This piece closes the front of a 22 mm gearmotor and is what the customer bolts to. Take the mounting face as z = 0, positive into the drive.

- Customer's plate: pilot hole 15 mm, for a pilot 2 mm long; six M2 screws on a 19 mm circle, the first at 30°, reaching 4 mm in.
- Shaft: 6 mm, on the axis, with a snap ring 7.1 mm across at z = 5.0 to 5.5.
- Shaft seal: 9.5 mm outside, 2.8 mm wide, front face at z = -0.3. Its lip, up to 6.9 mm across, points forward and ends at z = -2.7.
- Ball bearing: 15 mm outside, z = 5.5 to 10.5. Its turning inner ring is 8.9 mm across.
- Gear housing: 22 mm outside, 304 steel, begins at z = 7.2. This joint is never opened and must keep out steam.

Loads are 1.0 Nm, 50 N sideways 10 mm in front of the face, and 30 N along the shaft either way. It sees steam at 134 °C. We need 3,000 a year.

Everything except the screw holes is round about one axis, so I turn it from 316 bar, which resists steam and welds to the 304 housing. The weld makes the permanent, tight seam at z = 7.2.

The bearing seat is 15.02 mm and 1.7 mm deep. The bearing bridges the seam and centres the flange before welding. The seat's shoulder stops the outer ring when the shaft is pulled, and its 9.5 mm opening clears the inner ring and the snap ring.

The seal sits in the same 9.5 mm bore against a step to 7 mm, which leaves its lip free. The lip ends 0.7 mm in front of the pilot, so the customer's hole must be at least 3 mm deep, or go right through. Just behind the seal the bore narrows to 9.3 mm, so the seal snaps in behind a small edge that holds it against steam pressure.

The M2 holes are drilled 5 mm deep and stop short of the bearing seat's depth. On the given circle only 0.5 mm of wall remains outside the threads, and 0.2 mm at the chamfered face. That is the weak spot, though 1.0 Nm puts only 18 N on each screw.

CAD program (FreeCAD, mm):

```python
"""Output flange."""

import math
import FreeCAD as App
import Part
from FreeCAD import Vector

BODY_D = 22
LEAD_IN = 0.3  # chamfer of the mounting face's rim, the seal's bore and the bearing seat
EDGE = 0.15  # chamfer of the pilot, the lip's hole and the weld seam
DRILL_ANGLE = 140
END_PLAY = 0.1
PILOT_D, PILOT_L = 15, 2
FLANGE_L = 7.2
MOUNT_CIRCLE, MOUNT_HOLES, MOUNT_ANGLE = 19, 6, 30
MOUNT_D, MOUNT_DRILL = 2, 1.6
MOUNT_DEPTH, MOUNT_DRILL_DEPTH = 4, 5
LIP_HOLE_D = 7
SEAL_D, SEAL_W, SEAL_X = 9.5, 2.8, -0.3
BARB_D, BARB_L, BARB_X = 9.3, 0.6, SEAL_X + SEAL_W + END_PLAY  # the seal snaps in behind it
OUT_BEARING_D = 15
FRONT_BEARING_X = 5.5
OUT_SEAT_D = OUT_BEARING_D + 0.02


def boss(d, z0, z1):
    """A round feature along z."""
    return Part.makeCylinder(d / 2, z1 - z0, Vector(0, 0, z0))


def drill_point(d, angle=DRILL_ANGLE):
    return d / 2 / math.tan(math.radians(angle / 2))


def drilled(d, z0, z1):
    """A blind hole from z0, full to z1, that ends in the drill's point."""
    point = Part.makeCone(d / 2, 0, drill_point(d), Vector(0, 0, z1))
    return boss(d, z0, z1).fuse(point)


def rims(part, *places):
    """The circular edges at (diameter, z)."""
    circles = [e for e in part.Edges if isinstance(e.Curve, Part.Circle)]
    return [e for e in circles if any(abs(2 * e.Curve.Radius - d) < 1e-4 and abs(e.Curve.Center.z - z) < 1e-4 for d, z in places)]


part = boss(BODY_D, 0, FLANGE_L).fuse(boss(PILOT_D, -PILOT_L, 0)).removeSplitter()
part = part.cut(boss(LIP_HOLE_D, -PILOT_L, SEAL_X))
part = part.cut(boss(SEAL_D, SEAL_X, BARB_X))
part = part.cut(Part.makeCone(BARB_D / 2, SEAL_D / 2, BARB_L, Vector(0, 0, BARB_X)))
part = part.cut(boss(SEAL_D, BARB_X + BARB_L, FRONT_BEARING_X))
part = part.cut(boss(OUT_SEAT_D, FRONT_BEARING_X, FLANGE_L)).removeSplitter()
part = part.makeChamfer(LEAD_IN, rims(part, (BODY_D, 0), (SEAL_D, FRONT_BEARING_X), (OUT_SEAT_D, FLANGE_L)))
part = part.makeChamfer(EDGE, rims(part, (PILOT_D, -PILOT_L), (LIP_HOLE_D, -PILOT_L), (BODY_D, FLANGE_L)))

hole = drilled(MOUNT_DRILL, 0, MOUNT_DRILL_DEPTH).fuse(boss(MOUNT_D, 0, MOUNT_DEPTH))
hole.translate(Vector(MOUNT_CIRCLE / 2, 0, 0))
for i in range(MOUNT_HOLES):
    angle = MOUNT_ANGLE + i * 360 / MOUNT_HOLES
    part = part.cut(hole.rotated(Vector(0, 0, 0), Vector(0, 0, 1), angle))

result = part.removeSplitter()
Part.show(result)
```
